On a valve actuator's upright shaft, this piece meets two fixed screws and so ends the swing at 0° and 90°. Datum: shaft axis, x along the cylinder, swing at 0°, anticlockwise positive.

- Shaft seat: eight lobes 45° apart from +x, 46.5 mm across the tips, R3.5, with R19 valleys between. The lobes at 45° and 225° are low: R12, tips 21.4 mm from the axis. The piece rests on a collar at the seat's foot, with 11.3 mm of height above it. The lobes are full for the first 8.5 mm of this, then taper off.
- Screws: M12, ends rounded to R16.8, pointing along +y at x = +23 (stops 0°) and x = -23 (stops 90°), 5.9 mm above the collar. Set to nominal, their tips lie at y = -31.5. Each end adjusts by 5° either way.
- Round recess Ø87.
- Push up to 14 kN, torque 264 N·m.
- It must not go on out of time, and is fitted blind from inside the cylinder.
- 3,000 a year.

Each screw needs a flat that arrives square to it at its end of the swing, and nothing in its way between. A 63 mm square does this: its sides lie 31.5 mm from the axis, where the screw tips stand. Only two opposite corners are kept, at R5. They reach 42.5 mm from the axis, inside the recess radius of 43.5. The other two are rounded to R31.5, or at either end they would lie against the other screw and bar the swing.

The bore follows the lobed seat with 0.05 mm of play. Its two low lobes let it on only in time. They lie on a diagonal of the square, so it also fits upside down, and a fitter working blind cannot get it wrong. Both mouths have a 1 mm lead-in.

At 11 mm thick it fills the height less 0.3 mm. The torque gives about 264 / 0.022 = 12 kN round the lobes, 2 kN on each of the six full ones. Their flanks lean, so the push square to them is greater: its lever is 13.2 mm where they are steepest and less elsewhere, so it is at least 264 / 0.0132 / 6 = 3.3 kN each. A flank is 2.8 mm deep from tip to valley and bears on 7.5 mm of height (8.5 less the lead-in), so the 2 kN round the shaft makes a mean pressure of 2,000 / (2.8 × 7.5) = 95 MPa. The screw's 14 kN crosses the same seat and adds about 14,000 / (46.5 × 7.5) = 40 MPa. C45 yields above 300 MPa, so the bore holds.

C45 takes the blows of the screws. It is milled from flat bar, with stop faces and bore in one set-up so that the stop angles hold, then blackened. Under the full 14 kN a screw's round end still beds into its flat: at a hardness of about 2,000 MPa it needs 7 mm² of contact, a dent up to 0.07 mm deep, or 0.2° of swing. The screws are set again after the first strokes at full pressure.

CAD program (build123d, mm):

```python
"""Stop cam. Two square corners meet the stop screws; it fits only in time with the shaft, and either way up."""

import math
from build123d import *

LOBES = 8
LOBE_D = 46.5
LOBE_R = 3.5
VALLEY_R = 19
KEY_LOBES, KEY_LOBE_R = (1, 5), 12  # two low lobes time the cam to the shaft
CAM_R = 31.5
CAM_T = 11
CAM_CORNER_R = 5
CAM_PLAY = 0.05
CAM_LEAD = 1


def polar(radius, degrees):
    return radius * math.cos(math.radians(degrees)), radius * math.sin(math.radians(degrees))


def lobe_points(play=0.0):
    """Round the cam's seat: the start and the middle of each lobe and each valley."""
    step = 360 / LOBES
    along, across = polar(LOBE_D / 2 - LOBE_R, step / 2)
    far = along + math.sqrt((LOBE_R + VALLEY_R) ** 2 - across**2)
    along, across = polar(far, step / 2)
    points = []
    for k in range(LOBES):
        radius = KEY_LOBE_R if k in KEY_LOBES else LOBE_R
        centre = along - math.sqrt((radius + VALLEY_R) ** 2 - across**2)
        lobe = Vector(polar(centre, k * step))
        before, after = (lobe + (Vector(polar(far, (k + way / 2) * step)) - lobe).normalized() * (radius + play) for way in (-1, 1))
        points += [(before.X, before.Y), polar(centre + radius + play, k * step), (after.X, after.Y), polar(far - VALLEY_R + play, (k + 0.5) * step)]
    return points


def lobed(play=0.0):
    points = lobe_points(play)
    with BuildSketch() as seat:
        with BuildLine():
            for k in range(0, len(points), 2):
                ThreePointArc(points[k], points[k + 1], points[(k + 2) % len(points)])
        make_face()
    return seat.sketch


def cam_outline(grow=0.0):
    with BuildSketch() as outline:
        Rectangle(2 * (CAM_R + grow), 2 * (CAM_R + grow))
        fillet([v for v in outline.vertices() if v.X * v.Y < 0], CAM_CORNER_R + grow)
        fillet([v for v in outline.vertices() if v.X * v.Y > 0], CAM_R + grow)
    return outline.sketch


with BuildPart() as cam:
    with BuildSketch():
        add(cam_outline())
        add(lobed(CAM_PLAY), mode=Mode.SUBTRACT)
    extrude(amount=CAM_T)
    chamfer([e for face in cam.faces().filter_by(Plane.XY) for e in face.inner_wires()[0].edges()], CAM_LEAD)

result = cam.part
```
